- Purpose: backs up a gear rack on a robot track and lets a fitter push it straight before it is screwed down.
- From the rack's back (x = 0) and the top of the steel seat that the lug is welded to (z = 0), the rack stands from z = -2.5 to 36.5.
- The seat offers a flat strip from x = 1 to 21.5.
- The carriage passes at x = 25, so nothing may stick out that far.
- Load: the pinion pushes the rack against its back with up to 3.4 kN.
- Adjustment: fractions of a millimetre, from the side away from the teeth, with a hand key.
- 560 a year, 14 on each track.

Set screws give both the fine push and a firm back stop, so the lug is a threaded block behind the rack. It is sawn from 40 x 15 mm S235 flat, 80 mm long, tumbled, and tapped M12 in two places 40 mm apart. Two screws can also correct a slight twist of the rack in plan.

The screws sit 24 mm above the seat and bear on the upper half of the rack's back. If one lug took the whole 3.4 kN, its foot would bend with 3,400 x 24 / (80 x 15² / 6) = 27 MPa, so 15 mm is ample. That thickness also gives 1.25 diameters of thread.

With the lug 2 mm behind the rack, its outer face is at x = 17, which leaves 8 mm to the carriage. A 16 mm set screw then ends inside that face.

The part in CadQuery (millimetres):

```python
"""Rack lug. Here x = 0 is its face toward the rack, which stands at x = 2 from the rack's back."""

import cadquery as cq

LUG_L = 80
LUG_T = 15
LUG_H = 40
LUG_SCREWS = (-20, 20)
LUG_SCREW_Z = 24

lug = (
    cq.Workplane("YZ")
    .rect(LUG_L, LUG_H)
    .extrude(LUG_T)
    .translate((0, 0, LUG_H / 2))
)
bores = (
    cq.Workplane("YZ")
    .pushPoints([(y, LUG_SCREW_Z) for y in LUG_SCREWS])
    .circle(12 / 2)
    .extrude(LUG_T)
)

result = lug.cut(bores)
```
